After a robot is zeroed, the readings of its six encoders have to stay with the arm for life, where a fitter can find them. They go on a label fixed to a flat on the forearm, in a cell with sparks, grease and dust. The flat offers an M5 screw, which also clamps the casting beneath, and an M4 thread 24 mm below it; a step in the casting begins 9 mm to one side of the line through both. There is one label to a robot and 300 robots a year, and each carries different figures.

Sparks and solvent would ruin a printed sticker, so the figures are stamped into metal. Each plate differs, which rules out marking them in a batch; a blank and hand stamps suit that.

The blank is DC01 sheet, laser-cut and painted. At 2 mm thick it takes a stamp without curling, and it also serves as a firm washer under the M5 head.

It is 14 mm wide, which leaves 2 mm to the step, and 40 mm long, with 3 mm corner radii. The 5.5 mm and 4.5 mm holes are 24 mm apart. Between the two screw heads about 16 mm stays free, enough for six lines of 2 mm characters. The second screw keeps the plate from turning when the M5 is tightened.

The part in build123d (millimetres):

```python
"""Zero plate."""

import math
from typing import NamedTuple
from build123d import *

X = Vector(1, 0, 0)
Y = Vector(0, 1, 0)
CLEARANCE = {3: 3.4, 4: 4.5, 5: 5.5, 6: 6.6, 8: 9, 10: 11, 16: 18}  # ISO 273, medium, except M16, which has 17.5 there
PITCH = {3: 0.5, 4: 0.7, 5: 0.8, 6: 1, 8: 1.25, 10: 1.5, 16: 2, 30: 1, 34: 1}
TAP_DRILL = {3: 2.5, 4: 3.3, 5: 4.2, 6: 5, 8: 6.8, 10: 8.5}
DRILL_CONE = math.radians(70)  # half the point of a drill


def face(origin, normal):
    """A plane that looks along normal. Its own x is X, or Y where it looks along X."""
    return Plane(origin, x_dir=Y if abs(normal.X) > 0.9 else X, z_dir=normal)


class Holes(NamedTuple):
    """A hole pattern that enters plane, which looks out of the metal. sink: a counterbore's diameter and height above plane.
    pointed: the drill's cone is a seat."""
    plane: Plane
    points: list
    d: float
    depth: float
    tapped: bool = False
    through: bool = True
    sink: tuple = ()
    screw: int = 0
    reamed: bool = False
    countersink: float = 0
    pointed: bool = False

    def taps(self, depth, gap=0, through=False):
        """The threads that these screws go into."""
        return Holes(self.plane.offset(-self.depth - gap), self.points, self.screw, depth, True, through, screw=self.screw)

    def within(self, place):
        """The same pattern in the frame of a piece that stands at place."""
        return self._replace(plane=Plane(Location(place).inverse() * self.plane.location))

    @property
    def seats(self):
        return [self.plane.location * Pos(*p) for p in self.points]

    @property
    def drilled(self):
        return self.depth + (3 * PITCH[self.d] if self.tapped and not self.through else 0)


def bolts(plane, points, m, grip, sink=()):
    return Holes(plane, points, CLEARANCE[m], grip, sink=sink, screw=m)


BEAM_Y = -70
STEP_Y = -108
CLIP, CLIP_AT = (14, 40, 2), face((735, STEP_Y, 28), -Y)  # the plate on which the encoders' readings at the zero marks are stamped
CLIP_BOLT = bolts(CLIP_AT.offset(CLIP[2]), [(0, 11)], 5, BEAM_Y - STEP_Y + CLIP[2])
CLIP_SCREW = bolts(CLIP_AT.offset(CLIP[2]), [(0, -13)], 4, CLIP[2])


def turned(profile, plane=Plane.XY, mode=Mode.ADD):
    """Revolves (radius, z) points about the normal of plane."""
    section = Plane(plane.origin, x_dir=plane.x_dir, z_dir=-plane.y_dir)
    return revolve(Face(Wire.make_polygon([section.from_local_coords(p) for p in profile])), Axis(plane.origin, plane.z_dir), mode=mode)


def drill(h, over=1):
    """Cuts a hole pattern; threads are plain, at their major diameter."""
    r, end = h.d / 2, h.depth + (0.5 if h.through else 0)
    top = [(0, h.sink[1] + over), (h.sink[0] / 2, h.sink[1] + over), (h.sink[0] / 2, 0), (r, 0)] if h.sink else [(0, over), (r, over)]
    if h.countersink:
        top = [(0, over), (h.countersink / 2 + over, over), (r, r - h.countersink / 2)]
    pilot = [(TAP_DRILL[h.d] / 2, -end), (TAP_DRILL[h.d] / 2, -h.drilled), (0, -h.drilled)] if h.drilled > end else [(0, -end - h.pointed * r / math.tan(DRILL_CONE))]
    tool = turned([*top, (r, -end), *pilot], mode=Mode.PRIVATE)
    add([seat * tool for seat in h.seats], mode=Mode.SUBTRACT)


def outline(points, radius=0, plane=Plane.XY):
    """A polygon with round corners."""
    shape = Face(Wire.make_polygon(points))
    shape = shape if shape.normal_at().Z > 0 else Face(Wire.make_polygon(points[::-1]))
    return (shape.fillet_2d(radius, shape.vertices()) if radius else shape).moved(plane.location)


def oblong(w, h, radius=0, plane=Plane.XY, at=(0, 0)):
    return outline([(at[0] + i * w / 2, at[1] + j * h / 2) for i, j in ((-1, -1), (1, -1), (1, 1), (-1, 1))], radius, plane)


with BuildPart() as plate:
    extrude(oblong(*CLIP[:2], 3), CLIP[2])
    for holes in (CLIP_BOLT, CLIP_SCREW):
        drill(holes.within(CLIP_AT))

result = plate.part
```
